One corner post of a ward cart's open rack also holds an emergency stop button. Heights are from the rack's underside; the rack is 895 mm high, with a 1 mm cap welded below and a push-in plug on top that reaches down to 888 mm.

The front face carries 40 mm wide shelf bars up to 675 mm, a guard rail 110 mm above each, and a hollow top bar from 875 to 895 mm; cross bars meet the right face, the highest ending at 675 mm, and none ties the rack's two sides above it. The button's lead must pass into that top bar, through a rubber grommet with a 7 mm bore that fits a 10 mm hole in 1 mm sheet.

The button comes on a 36 x 76 mm plate for the outer (left) face, centred at 840 mm. Its nut, 28.9 mm across corners, sits behind the plate, and the button reaches to 5.3 mm from the post's axis. Two M5 rivet nuts with 7 mm shanks hold the plate, 54 mm apart vertically.

A hard slap is 200 N. Twenty a year.

Square tube of 40 x 40 x 1 mm matches the bars' width, gives the button plate a flat seat and hides the lead. In stainless 304 it needs no coating against disinfectant. It is sawn to 893 mm, which leaves 1 mm at each end for cap and plug.

The outer wall gets a 30 mm hole at the button's height, so the nut passes through, and two 7 mm holes 27 mm above and below it. No cross bar holds the post above 675 mm, so a 200 N slap bends it as a cantilever: 200 x 165 mm = 33 N m. With a section modulus of about 1,900 mm³ that is 17 MPa. The 30 mm hole lies at the load, where the moment is small.

The lead's 10 mm hole is in the front face at 882 mm, inside the top bar and just under the plug. It lies 9 mm inward of the axis, away from the button's back.

The part in CadQuery (millimetres):

```python
"""Rear button post.

X runs to the front and Y to the left; the origin is on the post's axis at the tube's lower end, 1 mm above the rack's underside.
"""

import cadquery as cq

RACK_HEIGHT = 895
POST = 40
RACK_WALL = 1
STOP_UP = 840
BUTTON_SCREWS = 54
BUTTON_HOLE = 30
LEAD_HOLE = 10
LEAD_ASIDE = 9
LEAD_UP = RACK_HEIGHT - 13
RIVET_NUT_HOLE = 7


def box_tube(width, height, wall, length):
    bore = (
        cq.Workplane("XY")
        .rect(width - 2 * wall, height - 2 * wall)
        .extrude(length)
        .edges("|Z")
        .fillet(wall)
    )
    return (
        cq.Workplane("XY")
        .rect(width, height)
        .extrude(length)
        .edges("|Z")
        .fillet(2 * wall)
        .cut(bore)
    )


def make_post():
    return box_tube(POST, POST, RACK_WALL, RACK_HEIGHT - 2 * RACK_WALL)


button_holes = (
    cq.Workplane("XZ", origin=(0, 0, STOP_UP - RACK_WALL))
    .circle(BUTTON_HOLE / 2)
    .pushPoints([(0, -BUTTON_SCREWS / 2), (0, BUTTON_SCREWS / 2)])
    .circle(RIVET_NUT_HOLE / 2)
    .extrude(-POST)
)
lead_hole = (
    cq.Workplane("YZ", origin=(0, -LEAD_ASIDE, LEAD_UP - RACK_WALL))
    .circle(LEAD_HOLE / 2)
    .extrude(POST)
)

result = make_post().cut(button_holes).cut(lead_hole)
```
